The gear sits directly above the motor of a lock drive and turns at 660 rpm on a fixed 1 mm pin. Its thrust pad, 2.6 mm across, is z = 0. Below the pad stands a fixed hood, 5.1 mm across at z = -1.15 and widening to 5.7 mm at z = -4.1, which the gear has to clear.

A 9-tooth nylon pinion, module 0.3, drives it at 6.6 mm centres with a 35:9 reduction; that pinion's teeth end at z = -1.1, and its own wheel lies below z = -3.0. On the same neighbouring axis this gear drives a 35-tooth wheel, module 0.3, from z = 1.7 to 2.7, again at 35:9. Between z = -0.8 and 1.7 a 5.44 mm pinion turns on that axis. A fixed boss ends the float at z = 2.9. Both mates have 20° involute teeth of special form. The nylon pinion has a profile shift of +0.5 module and an addendum of 1.45 modules; the driven wheel has -0.3 and 0.9, and its teeth are already thinned by 0.07 mm for backlash. Stall puts 2.4 N on the input and 8.5 N on the output teeth, doubled at a hard stop. Yearly need: 200,000.

The driven wheel has to lie beside the hood and the driving pinion above it, so the gear takes the shape of a bell: wheel on the rim, pinion on the crown.

I estimate 118 MPa at the pinion's roots at stall and twice that on impact. That is too much for plastic but within the 400 MPa yield of sintered steel. Metal injection moulding forms the hollow and both toothings together.

- The bell is 7 mm across at its foot, which leaves about 0.4 mm to the neighbouring 5.44 mm pinion. Its mouth is 5.9 mm, so the wall is 0.55 mm and the hood stays clear by more than 0.2 mm.
- The wheel has 35 teeth and is 1.1 mm wide. It starts 0.6 mm above the wheel below it.
- The pinion has 9 teeth and ends at z = 2.7, which leaves 0.2 mm of float.
- The 1.04 mm bore is 2.7 mm long and lies beside the more heavily loaded teeth.
- Three gates break off in dimples under the wheel.

CAD program (CadQuery, mm):

```python
"""Second gear. Wheel of stage 2 on the rim of a bell, pinion of stage 3 on its crown.

Origin on the wheel's lower face, 2.4 mm below the thrust pad that is the brief's z = 0.
Constants named ..._Z are heights above the underside of the drive's case.
"""

from math import acos, atan2, cos, pi, radians, sin, sqrt, tan
import cadquery as cq

EDGE_R = 0.2
SEAM_Z = 14
LEAD_IN = 0.3
STAGE_2 = 0.3, 9, 35
STAGE_3 = 0.3, 9, 35
FORM_2 = 0.5, 1.45, 0.8
FORM_3 = 0.3, 1.35, 0.9
PRESSURE_ANGLE = 20
TIP_CLEARANCE, ROOT_ROUND = 0.3, 0.45  # in modules
BACKLASH = 0.07  # comes off the wheels
FACE_1, FACE_2, FACE_3, FACE_4 = 0.8, 1.1, 1, 2  # widths of the wheels
FIRST_GAP, GEAR_GAP = 0.6, 0.5  # between wheels that overlap: end float, tilt and the heights' tolerances
GEAR_BORE = 1.04
PIN_BOSS_D = 2.6
DECK_Z, DECK_T = SEAM_Z, 0.8  # underside and thickness of the fixed plate above the motor
THRUST_PAD = 0.3
DECK_TOP_Z = DECK_Z + DECK_T
FIRST_Z = DECK_TOP_Z + THRUST_PAD
SECOND_Z = FIRST_Z + FACE_1 + FIRST_GAP
THIRD_Z = SECOND_Z + FACE_2 + GEAR_GAP
THIRD_WHEEL_Z = THIRD_Z + FACE_4 + GEAR_GAP
GEARS_TOP_Z = THIRD_WHEEL_Z + FACE_3
GATES = 3
BELL_GATE_R = 3.8
GATE_DIMPLE_D, GATE_DIMPLE_DEPTH = 1.3, 0.2  # they break off below the wheel's face
BELL_MOUTH_R, BELL_FOOT_R, BELL_TAPER, BELL_WEB, BELL_HUB_Z = 2.95, 3.5, 0.1, 0.6, 18.9  # second gear


def polar(radius, angle):
    return radius * cos(angle), radius * sin(angle)


def turned(*corners):
    """The solid of revolution about z of an outline of (radius, z) corners."""
    return cq.Workplane("XZ").polyline(corners).close().revolve(360, (0, 0, 0), (0, 1, 0))


def involute(angle):
    return tan(angle) - angle


def half_tooth(radius, module, teeth, shift, backlash):
    """Half the angle that an involute tooth takes up at this radius."""
    pressure = radians(PRESSURE_ANGLE)
    base = module * teeth / 2 * cos(pressure)
    return (pi / 2 + 2 * shift * tan(pressure) - backlash) / teeth + involute(pressure) - involute(acos(min(base / radius, 1)))


def toothed(flank, root, teeth):
    """A gear's outline with a tooth on +x, from one flank's (radius, half angle) points and the root radius."""
    pitch = 2 * pi / teeth
    (foot, foot_angle), (tip, tip_angle) = flank[0], flank[-1]
    outline = cq.Workplane("XY").moveTo(*polar(foot, -foot_angle))
    for at in (k * pitch for k in range(teeth)):
        outline = (
            outline
            .spline([polar(r, at - a) for r, a in flank[1:]], includeCurrent=True)
            .threePointArc(polar(tip, at), polar(tip, at + tip_angle))
            .spline([polar(r, at + a) for r, a in flank[-2::-1]], includeCurrent=True)
            .threePointArc(polar(root, at + pitch / 2), polar(foot, at + pitch - foot_angle))
        )
    return outline.close()


def undercut(radius, module, teeth, shift, depth):
    """Half the angle that a tooth keeps at this radius when a rack's corner, depth below the pitch circle, has rolled past it."""
    pitch_r = module * teeth / 2
    along = sqrt(radius ** 2 - (pitch_r - depth) ** 2)
    corner = module * pi / 4 + (module * shift + depth) * tan(radians(PRESSURE_ANGLE))
    return (corner + along) / pitch_r - atan2(along, pitch_r - depth)


def tip_radius(module, teeth, addendum):
    return module * (teeth / 2 + addendum)


def spur(module, teeth, shift, addendum, mate_addendum, backlash):
    """Involute teeth with round roots, relieved below the base circle for the mate's tips."""
    base = module * teeth / 2 * cos(radians(PRESSURE_ANGLE))
    tip, root = tip_radius(module, teeth, addendum), module * (teeth / 2 - mate_addendum - TIP_CLEARANCE)
    foot = root + ROOT_ROUND * module
    flank = [(r, half_tooth(r, module, teeth, shift, backlash / module)) for r in (foot + (tip - foot) * k / 7 for k in range(8))]
    relieved = [(r, min(a, undercut(r, module, teeth, shift, module * mate_addendum)) if r < base else a) for r, a in flank]
    return toothed(relieved, root, teeth)


def pinion_outline(stage, form):
    return spur(stage[0], stage[1], form[0], form[1], form[2], 0)


def wheel_outline(stage, form):
    return spur(stage[0], stage[2], -form[0], form[2], form[1], BACKLASH)


def gear_bore(bottom, top):
    """A compound gear's running bore, chamfered at both ends."""
    r, edge = GEAR_BORE / 2, 0.08
    return turned((0, bottom), (r + edge, bottom), (r, bottom + edge), (r, top - edge), (r + edge, top), (0, top))


def gate_dimple():
    r, depth = GATE_DIMPLE_D / 2, GATE_DIMPLE_DEPTH
    return turned((0, 0), (r, 0), (r - depth, depth), (0, depth))


def bell_room():
    """The hollow under the second gear, which covers the fixed hood."""
    hub, roof = BELL_HUB_Z - SECOND_Z, THIRD_Z + FACE_4 - BELL_WEB - SECOND_Z
    roof_r = BELL_MOUTH_R - BELL_TAPER
    return turned((0, 0), (BELL_MOUTH_R, 0), (roof_r, roof - LEAD_IN), (roof_r - LEAD_IN, roof), (PIN_BOSS_D / 2, roof), (PIN_BOSS_D / 2 - EDGE_R, hub), (0, hub))


crown, top = THIRD_Z + FACE_4 - SECOND_Z, GEARS_TOP_Z - SECOND_Z
dimple = gate_dimple().val()
dimples = (
    cq.Workplane("XY")
    .polarArray(BELL_GATE_R, 0, 360, GATES)
    .eachpoint(lambda loc: dimple.moved(loc))
)

result = (
    turned((0, 0), (BELL_FOOT_R, 0), (BELL_FOOT_R - BELL_TAPER, crown), (0, crown))
    .faces(">Z").edges().fillet(2 * LEAD_IN)
    .union(wheel_outline(STAGE_2, FORM_2).extrude(FACE_2))
    .union(pinion_outline(STAGE_3, FORM_3).extrude(top))
    .cut(bell_room())
    .cut(gear_bore(BELL_HUB_Z - SECOND_Z, top))
    .cut(dimples)
)
```
